This shaft drives three pump plungers straight from a petrol engine. Distances run from the pump's mounting face, away from the engine. The engine's own face lies at -20 mm, behind an adapter plate.

- Engine shaft: 25.4 mm, ends at up to 73 mm; its 6.35 mm square key ends at up to 63 mm. It must be locked endways; a slim tool can reach it from the side at 3 mm.
- Ball bearings: 45 mm bore from 23 to 42 mm, pushed on from the engine's end; 25 mm bore from 184 to 205 mm.
- Shaft seal for 45 mm, from 11 to 19 mm.
- Three one-piece connecting rods, bore 45 mm, 17 mm wide, centred at 89, 125 and 161 mm. They go on from the far end.
- Stroke 5 mm, 120 degrees apart.
- Each rod pushes with 7.6 kN, up to two at once. Torque 19 N m at 3,200 rpm, in splashed oil.
- 4,000 a year.

The load reverses on a shaft that must be hollow at one end, so I forge it in 42CrMo4, quench and temper it, then turn and grind.

The bore is 25.42 mm and ends at 74 mm. Its keyway runs out into a 32.5 mm recess that gives chips room. Two M6 set screws at 3 mm, one over the key, lock it endways.

Eccentrics of 44.95 mm, offset 2.5 mm, give the stroke. They are 17 mm wide at 36 mm pitch, so 19 mm stays between them and a rod can stop there. The 34 mm necks leave it 5.5 mm all round, and it needs 2.5 mm, the eccentrics' offset, to shift to the next one.

The first neck lies just beyond the end of the bore, so it is thicker at 36.5 mm. Neck roots have 1.5 mm fillets. The seal's track is 44.9 mm, so the large bearing slides over it before it meets its press seat.

CAD program (FreeCAD, mm):

```python
"""Crankshaft."""

import math

import FreeCAD as App
import Part
from FreeCAD import Vector

M6_D = 6
PLAY = 0.05
PITCH, MIDDLE_X = 36, 125
CYLINDERS = [-PITCH, 0, PITCH]
THROW = 2.5
PHASES = [90, 210, 330]
ECCENTRIC_D, ECCENTRIC_W, NECK_D, FIRST_NECK_D = 45, 17, 34, 36.5  # the first neck lies beside the end of the engine's bore
SHAFT_X, SHOULDER_D, SHOULDER_X, NECK_X, NECK_FILLET, JOURNAL_FILLET = -3, 52, 70, 76, 1.5, 1
TRACK_D, TRACK_X = 44.9, 21  # the seal's track, h11, over which the bearing passes freely
ENGINE_D, ENGINE_X, KEY_W, KEY_R, KEY_X, CHIP_ROOM, SET_X = 25.4, 74, 6.35, 15.6, 63, 32.5, 3  # SAE J609 extension 4, 1/4 in key, for shafts up to 93 from the engine's face
INNER_BORE, INNER_W, INNER_X = 45, 19, 23  # 6209
OUTER_BORE, OUTER_W, OUTER_X = 25, 21, 184  # 6405


def polar(r, degrees):
    return r * math.cos(math.radians(degrees)), r * math.sin(math.radians(degrees))


def turn(*corners):
    """Revolves the outline through (diameter, z) corners about z."""
    points = [Vector(d / 2, 0, z) for d, z in corners]
    outline = Part.Face(Part.makePolygon(points + points[:1]))
    return outline.revolve(Vector(0, 0, 0), Vector(0, 0, 1), 360)


def circular(part, d):
    return [e for e in part.Edges if isinstance(e.Curve, Part.Circle) and abs(2 * e.Curve.Radius - d) < 0.01]


def throw(i):
    """The centre of an eccentric across the shaft, as (x, y); the keyway lies along x."""
    return polar(THROW, 90 - PHASES[i])


inner_d, outer_d = INNER_BORE + 0.01, OUTER_BORE + 0.01
inner_end, outer_end = INNER_X + INNER_W, OUTER_X + OUTER_W
shoulder_lead = NECK_X - SHOULDER_X

part = turn(
    (0, SHAFT_X),
    (TRACK_D - 2, SHAFT_X),
    (TRACK_D, SHAFT_X + 1),
    (TRACK_D, TRACK_X),
    (inner_d, TRACK_X),
    (inner_d, inner_end),
    (SHOULDER_D, inner_end),
    (SHOULDER_D, SHOULDER_X),
    (SHOULDER_D - 2 * shoulder_lead, NECK_X),
    (FIRST_NECK_D, NECK_X),
    (FIRST_NECK_D, MIDDLE_X - PITCH),
    (NECK_D, MIDDLE_X - PITCH),
    (NECK_D, OUTER_X),
    (outer_d, OUTER_X),
    (outer_d, outer_end - 1),
    (outer_d - 2, outer_end),
    (0, outer_end),
)
for i, x in enumerate(CYLINDERS):
    eccentric = Part.makeCylinder(
        (ECCENTRIC_D - PLAY) / 2,
        ECCENTRIC_W,
        Vector(*throw(i), MIDDLE_X + x - ECCENTRIC_W / 2),
    )
    part = part.fuse(eccentric)
part = part.removeSplitter()

necks = [e for e in circular(part, FIRST_NECK_D) + circular(part, NECK_D) if e.Curve.Center.z < OUTER_X - 1]
part = part.makeFillet(NECK_FILLET, necks)
journal = min(circular(part, outer_d), key=lambda e: e.Curve.Center.z)
part = part.makeFillet(JOURNAL_FILLET, [journal])

engine_d = ENGINE_D + 0.02
part = part.cut(
    turn(
        (0, SHAFT_X),
        (engine_d + 2 * 0.7, SHAFT_X),
        (engine_d, SHAFT_X + 0.7),
        (engine_d, KEY_X),
        (CHIP_ROOM, KEY_X),  # chip room for the keyway
        (CHIP_ROOM, KEY_X + 5),
        (engine_d, KEY_X + 5),
        (engine_d, ENGINE_X),
        (0, ENGINE_X),
    )
)
keyway = Part.makeBox(KEY_R, KEY_W, KEY_X - SHAFT_X, Vector(0, -KEY_W / 2, SHAFT_X))
part = part.cut(keyway)

set_screw = turn((0, 0), (M6_D, 0), (M6_D, TRACK_D / 2 - 0.5), (M6_D + 2 * 0.5, TRACK_D / 2), (0, TRACK_D / 2))
for axis, angle in [(Vector(1, 0, 0), -90), (Vector(0, 1, 0), 90)]:
    part = part.cut(set_screw.rotated(Vector(0, 0, 0), axis, angle).translated(Vector(0, 0, SET_X)))

result = part.removeSplitter()
Part.show(result)
```
